In the centre of a prosthetic wrist, a plastic contact socket, 16.58 mm in diameter and 13 mm long, must be held on the axis, from 1 to 14 mm above the wrist's end face. The holder hangs from a web whose underside is at 22 mm, on two M2.5 screws 9 mm apart and 3.8 mm to one side of the axis, which pass through 2.9 mm holes in the web. Round it turns a threaded release ring with a bore of 19.2 mm between 3.5 and 5 mm height, and 23 mm below that; when the ring is unscrewed by 1.5 mm, the holder has to stop it. Four leads leave the socket upward on the side away from the screws, where two M4 screw heads, 7 mm wide, also hang down to 18 mm, their centres 15 mm apart and 4.5 mm to that side of the axis. It is turned on and off by hand; 1,000 a year.

This is a round part with light loads, so it is turned from 6061 bar. The socket presses into a 16.5 mm bore with 0.08 mm of interference, and the outside is 19 mm, which leaves a wall of 1.25 mm and lets the release ring turn round it with 0.1 mm to spare, once it is centred.

At the lower end a head of 20.5 mm stands in the ring's wider bore. Its upper face lies at 2 mm, exactly 1.5 mm below the ring's shoulder, so the ring meets it at the end of its travel and cannot be lost.

Nothing on the sleeve centres it: the screws have 0.2 mm of play to each side in the web's holes, twice the gap to the release ring, so it could be tightened down rubbing on the ring. The release ring is therefore screwed home first, and while the sleeve's screws are tightened, a plastic gauge ring, 20.55 mm inside and 22.95 mm outside, stands between the head and the release ring's 23 mm bore. It centres the sleeve within 0.05 mm, which leaves at least 0.05 mm of the gap all round, and is then drawn out. It is a tool for assembly, so the model below has only the sleeve.

The upper end closes to a roof 4 mm thick, tapped right through for the two M2.5 screws. Above 15 mm height everything on the other side of the axis is milled away, which opens the way for the leads and clears the M4 heads by about 1.5 mm.

CAD program (FreeCAD, mm):

```python
"""Socket sleeve."""

import FreeCAD as App
import Part
from FreeCAD import Vector

EDGE = 0.3  # lead-in chamfer
END_PLAY = 0.1
BARREL_D, FLANGE_Z, END_Z = 32.9, 25, 3.4
BALL_Z = 7
BALL_RACE_BORE = 30.4
BALL_RACE_H = BALL_Z - END_Z
RACE_PRESS = 0.06
END_THREAD, END_PITCH, END_THREAD_Z, RELEASE = 27, 2, (10, 17.5), 270
END_RING_BORE = [(23, 0, 3.5), (19.2, 3.5, 5), (21.5, 5, END_THREAD_Z[1])]
WRIST_BODY = [(BALL_RACE_BORE + RACE_PRESS, BALL_Z + END_PLAY, BALL_Z + BALL_RACE_H), (BARREL_D, BALL_Z + BALL_RACE_H, 19.4), (39.5, 19.4, 22.2), (52, 22.2, FLANGE_Z)]
WRIST_BORE = [(END_THREAD + 0.1, WRIST_BODY[0][1], END_THREAD_Z[0]), (END_THREAD, END_THREAD_Z[0], 18), (28, 18, 22)]
SOCKET_D = 16.5
SOCKET_Z = (1, 14)
SLEEVE_HEAD = END_RING_BORE[0][2] - END_PITCH * RELEASE / 360
# A gauge ring round the head centres the sleeve in the release ring while its screws are tightened.
SOCKET_SLEEVE = [(20.5, SOCKET_Z[0], SLEEVE_HEAD), (19, SLEEVE_HEAD, WRIST_BORE[-1][2])]
SLEEVE_BORE = [(SOCKET_D, *SOCKET_Z), (15.5, SOCKET_Z[1], 18), (6, 18, WRIST_BORE[-1][2])]
SLEEVE_CUT, SLEEVE_SCREWS = (0.5, 15), [(-4.5, 3.8), (4.5, 3.8)]  # it is cut away (y, z) for the leads and the wrist screws


def contour(steps, edge):
    """Points (radius, z) along steps, with a chamfer at both ends; a negative edge opens a bore's mouths."""
    points = [(d / 2, z) for d, *span in steps for z in span]
    (r0, z0), (r1, z1) = points[0], points[-1]
    return [(r0 - edge, z0), (r0, z0 + abs(edge)), *points[1:-1], (r1, z1 - abs(edge)), (r1 - edge, z1)]


def half_section(steps, bore, edge=EDGE):
    """Half the section of a round piece; bore is steps that go right through."""
    return profile(contour(steps, edge) + contour(bore, -edge)[::-1])


def profile(points):
    """A face through points (radius, z), to be revolved about Z."""
    corners = [Vector(r, 0, z) for r, z in points]
    return Part.Face(Part.makePolygon(corners + corners[:1]))


sleeve = half_section(SOCKET_SLEEVE, SLEEVE_BORE).revolve(Vector(0, 0, 0), Vector(0, 0, 1), 360)
cut_y, cut_z = SLEEVE_CUT
sleeve = sleeve.cut(Part.makeBox(20, 20, 10, Vector(-10, cut_y - 20, cut_z)))
for x, y in SLEEVE_SCREWS:
    sleeve = sleeve.cut(Part.makeCylinder(1.25, 5, Vector(x, y, SLEEVE_BORE[-1][2] - 5)))

result = sleeve.removeSplitter()
Part.show(result)
```
